This is the pivot of a hand lever that clamps a drone's folding arm. The clamp wears, so the pivot must also be its adjustment.

Requirements, with heights measured from the middle of the slot that the lever turns in:
- The slot's walls run from 19 to 29 mm on either side.
- The upper wall has a 12 mm bore. The lower has an 8.05 mm bore, countersunk to 11.2 mm on its outside.
- The lever has a 10 mm bore and is 37.6 mm wide; it bears on the pin from 7 mm outward on both sides.
- Adjustment moves the lever's axis by up to 0.5 mm either way, from outside, with a common key.
- The setting must hold under vibration, and nothing may stand proud of the walls.
- Load 1.3 kN across the pin. Outdoors, wet.
- 4,000 a year.

Turning the pin has to shift the lever, so the middle is eccentric: 10 mm in diameter, 0.5 mm off the axis of the two ends. The ends are a 12 mm journal and an 8 mm stem. In these steps the whole pin slides in from the journal's side, since the offset middle still passes the 12 mm bore.

The middle ends in a shoulder on the inside of the lower wall. A countersunk M5 screw, threaded into the stem, clamps that wall against the shoulder and holds the setting. Its thread is set with medium thread-locking compound, since so short a screw could otherwise shake loose. The stem stops 4.5 mm short of the wall's outside, so the screw's head seats on the wall before it meets the stem. A 5 mm hexagon socket in the journal takes the key.

Half of 1.3 kN acts at most 11 mm from its support in either wall. That is 7 N m, or under 80 MPa in the 10 mm section, even where the thread hollows it.

Stainless 420 can be toughened and ground after turning, with 0.04 mm of running play in the lever and the upper wall.

The part in FreeCAD (millimetres):

```python
"""Lever pin. The lever turns on its eccentric middle; a countersunk screw in the stem clamps the setting."""

import math
import FreeCAD as App
import Part
from FreeCAD import Vector

PITCH = {2.5: 0.45, 3: 0.5, 4: 0.7, 5: 0.8, 6: 1, 8: 1.25, 10: 1.5}
DRILL_POINT = 140
FORK_Z = 19
SOCKET_FLAT = 29
LEVER_PIN_D = 10
JOURNAL_D, STEM_D, STEM_END, ECCENTRIC, PIN_KEY = 12, 8, -24.5, 0.5, (5, 4)  # turning the lever's eccentric pin sets the preload and takes up wear
STEM_SCREW = 5
STEM_THREAD = 13.5
RUN = 0.04


def slope(angle):
    return math.tan(math.radians(angle))


def chamfered(shape, z, size):
    """Chamfers the round edge at height z."""
    return shape.makeChamfer(size, [e for e in shape.Edges if abs(e.CenterOfMass.z - z) < 1e-6])


def hole(place, direction, d, depth, point=0):
    """A hole that goes in from a place, with the drill's point if it is blind."""
    tool = Part.makeCylinder(d / 2, depth, place, direction)
    if point:
        tip = d / 2 / slope(point / 2)
        tool = tool.fuse(Part.makeCone(d / 2, 0, tip, place + direction * depth, direction))
    return tool


def tapped(shape, place, direction, d, depth):
    """Blind threads, with the tap drill two pitches deeper."""
    shape = shape.cut(hole(place, direction, d - PITCH[d], depth + 2 * PITCH[d], point=DRILL_POINT))
    return shape.cut(hole(place, direction, d, depth))


UP, DOWN = Vector(0, 0, 1), Vector(0, 0, -1)
JOURNAL_Z = (FORK_Z + 0.1, SOCKET_FLAT)

stem = Part.makeCylinder(STEM_D / 2, JOURNAL_Z[0] - STEM_END, Vector(0, 0, STEM_END))
stem = chamfered(stem, STEM_END, 0.6)
journal = Part.makeCylinder((JOURNAL_D - RUN) / 2, JOURNAL_Z[1] - JOURNAL_Z[0], Vector(0, 0, JOURNAL_Z[0]))
journal = chamfered(journal, JOURNAL_Z[1], 0.5)
eccentric = Part.makeCylinder((LEVER_PIN_D - RUN) / 2, FORK_Z + JOURNAL_Z[0], Vector(-ECCENTRIC, 0, -FORK_Z))
pin = stem.multiFuse([eccentric, journal]).removeSplitter()

pin = tapped(pin, Vector(0, 0, STEM_END), UP, STEM_SCREW, STEM_THREAD)
pin = pin.cut(hole(Vector(0, 0, JOURNAL_Z[1]), DOWN, PIN_KEY[0], PIN_KEY[1] + 1, point=DRILL_POINT))

key_r = (PIN_KEY[0] / 2 + 0.05) / math.cos(math.radians(30))
corners = [Vector(key_r * math.cos(math.radians(60 * k)), key_r * math.sin(math.radians(60 * k)), JOURNAL_Z[1]) for k in range(6)]
key = Part.Face(Part.makePolygon(corners + corners[:1])).extrude(Vector(0, 0, -PIN_KEY[1]))
pin = pin.cut(key).removeSplitter()

result = pin
Part.show(result)
```
